- Carries a plug-on warning beacon, and its supply lead inside.
- Top end to DIN 14620: 24 mm outside diameter. The beacon slips over the upper 63 mm and clamps there.
- A two-pole socket insert, 18 mm in diameter and 32 mm long, is pressed into the top, flush with the end.
- Bottom end: screws into an M22 × 1.5 nut, 18 mm high, on a 5 mm plate with a 20.5 mm hole. The plate lies on the deck.
- The pole's top is 150 mm above the deck.
- A 4 mm lead comes up from below through a rubber bush made for a 15 mm bore.
- A hand may pull the beacon with 100 N, 270 mm above the deck.
- Snow, salt; 200 a year.

Thick steel tube is the natural start, since the lead needs a way through and the outside has to be turned anyway. In S235 the pole is turned and threaded in one setting, then faced and bored for its socket, and plated.

It steps down from the top: 24 mm for the beacon, 22 mm for the thread, and a 20 mm pilot that centres it in the plate. The pilot stops 0.5 mm short of the plate's underside, so the pole never stands on the deck.

The bore is 15 mm, as the bush wants. At the top it widens to 18 mm for 32 mm, which leaves a 3 mm wall round the socket and a shoulder for it to stop on.

The weakest section is the thread's root just above the nut. There 100 N at 247 mm gives 24.7 N m on about 560 mm³, or 44 MPa.

The part in build123d (millimetres):

```python
"""Beacon pole."""

from build123d import *

PLATE_T = 5                       # the plate under the nut
POLE_D, POLE_STEM, POLE_PILOT, POLE_BORE, POLE_STEP, POLE_H = 24, 22, 20, 15, 61, 150      # DIN 14620 spigot
INSERT_D = 18
INSERT_L = 32


def turned(*points):
    """Half section of a round piece, as radius and height."""
    with BuildSketch(Plane.XZ) as half:
        Polygon(*points, align=None)
    return half.sketch


def pole_profile():
    pilot, stem, r = POLE_PILOT / 2, POLE_STEM / 2, POLE_D / 2
    return [(pilot, 0.5), (pilot, PLATE_T), (stem, PLATE_T), (stem, POLE_STEP), (r, POLE_STEP), (r, POLE_H - 1), (r - 1, POLE_H)]


bore, seat = POLE_BORE / 2, INSERT_D / 2
with BuildPart() as pole:
    revolve(turned((bore, 0.5), *pole_profile(), (seat + 0.5, POLE_H), (seat, POLE_H - 0.5), (seat, POLE_H - INSERT_L), (bore, POLE_H - INSERT_L)))

result = pole.part
```
